For the suction fan of a robot vacuum cleaner, a part is needed that moves about 1.6 litres of air a second against 210 Pa when a small motor turns it at 10,500 rpm, anticlockwise seen from the inlet, with 0.7 mN m. Taking the motor's front face as datum, its 2 mm shaft ends at z 9; the motor's holder is 22.5 mm across and reaches up to z 1, with a bearing boss to 1.6; the fan's floor is at z -5.8 and its cover at 2.1, with an inlet of 33 mm; a guard at z 4.1 has a centre hole of 7.2 mm, a roof lies at 10.8, and the spiral wall comes within 24 mm of the axis. Fine dust passes through, and 100,000 a year are built.

The motor's holder fills the middle of the fan, so the impeller wraps round it. A dome 24.2 mm wide inside covers the holder, and the blade plate sits 5 mm below the motor's front face. This saves the height of a fan stacked on its motor.

At 45 mm across it clears the spiral by 1.5 mm, and its rim moves at π x 0.045 x 175 = 25 m/s. The air power is 0.0016 x 210 = 0.34 W out of 0.77 W at the shaft, so it has to reach 44 %, which is to be tested.

Eleven blades, 1.2 mm thick at the root and 5.4 high, lean back against the rotation and stop 0.7 mm under the cover.

A slim nose passes through the guard and gives the shaft about 6.5 mm of grip in a bore of 1.96 mm. The shaft stops on the bore's floor, which sets the height. It is moulded in nylon, tough at this speed, and gated in the middle of the nose so that it fills evenly and runs true.

The model, in CadQuery:

```python
"""Impeller. At 10,500 rpm it draws about 1.6 litres a second against 210 Pa: 20 at the intake, 70 in the felt, 45 in hood and inlet, and 75 in duct and slots.

Heights are from the floor that the robot stands on, so the motor's front face lies at z 35."""

import math
import cadquery as cq

THIN = 1.2  # the blades at their root
PRESS = 0.04  # interference of the bore on the motor's shaft, which is knurled as well
LEAD_IN = 0.3
SHAFT_D = 2
MOTOR_SHAFT_L = 9
BAY_TOP = 37.1
FAN_TOP = BAY_TOP
IMPELLER_D = 45
IMPELLER_Z = 30
BLADES = 11
FAN_MOTOR_Z = 35
DOME_D = 24.2
DOME_CEILING = 37.2
NOSE_TOP = 45


def polar(radius, angle):
    return radius * math.cos(math.radians(angle)), radius * math.sin(math.radians(angle))


def turned(profile):
    """Revolves (radius, height) points about z."""
    return cq.Workplane("XZ").polyline(profile).close().revolve(360, (0, 0, 0), (0, 1, 0))


def swung(origin, out, profile, angle):
    """Revolves (radius, height) points about a vertical axis through the origin, anticlockwise from the direction out."""
    plane = cq.Plane(origin, out, out.cross(cq.Vector(0, 0, 1)))
    return cq.Workplane(plane).polyline(profile).close().revolve(angle, (0, 0, 0), (0, 1, 0))


def seat(z0, z1, d):
    """The core of a hole for a shaft, with a lead-in at its mouth at z0."""
    return turned([(0, z0), (d / 2 + LEAD_IN, z0), (d / 2, z0 + math.copysign(LEAD_IN, z1 - z0)), (d / 2, z1), (0, z1)])


r, dome, plate, roof = IMPELLER_D / 2, DOME_D / 2, IMPELLER_Z + 1, DOME_CEILING + 1

# a blade is an arc with round ends, and narrows upwards by the draft
start, middle, end = [cq.Vector(*p, plate) for p in (polar(dome + 3, 0), polar(19, -16), polar(r - 0.7, -25))]
centre = cq.Edge.makeThreePointArc(start, middle, end).arcCenter()
bend = (start - centre).Length
height = FAN_TOP - 0.7 - plate
root = THIN / 2
tip = root - height * math.tan(math.radians(1.2))
half = [(0, 0), (root, 0), (tip, height), (0, height)]
blade = (
    swung(
        centre,
        end - centre,
        [(bend - root, 0), (bend + root, 0), (bend + tip, height), (bend - tip, height)],
        math.degrees((end - centre).getAngle(start - centre)),
    )
    .union(swung(start, start - centre, half, 180))
    .union(swung(end, centre - end, half, 180))
)

impeller = turned([
    (dome + 0.1, IMPELLER_Z), (r, IMPELLER_Z), (r, plate), (dome + 1.1, plate), (dome + 1, roof - 1), (dome, roof), (2.7, roof), (2.5, NOSE_TOP),
    (0, NOSE_TOP), (0, DOME_CEILING), (dome - 0.4, DOME_CEILING), (dome, DOME_CEILING - 0.4),
])
for k in range(BLADES):
    impeller = impeller.union(blade.rotate((0, 0, 0), (0, 0, 1), 360 * k / BLADES))
impeller = impeller.cut(seat(DOME_CEILING, FAN_MOTOR_Z + MOTOR_SHAFT_L, SHAFT_D - PRESS))  # the motor's shaft stops on the floor of this hole

result = impeller
```
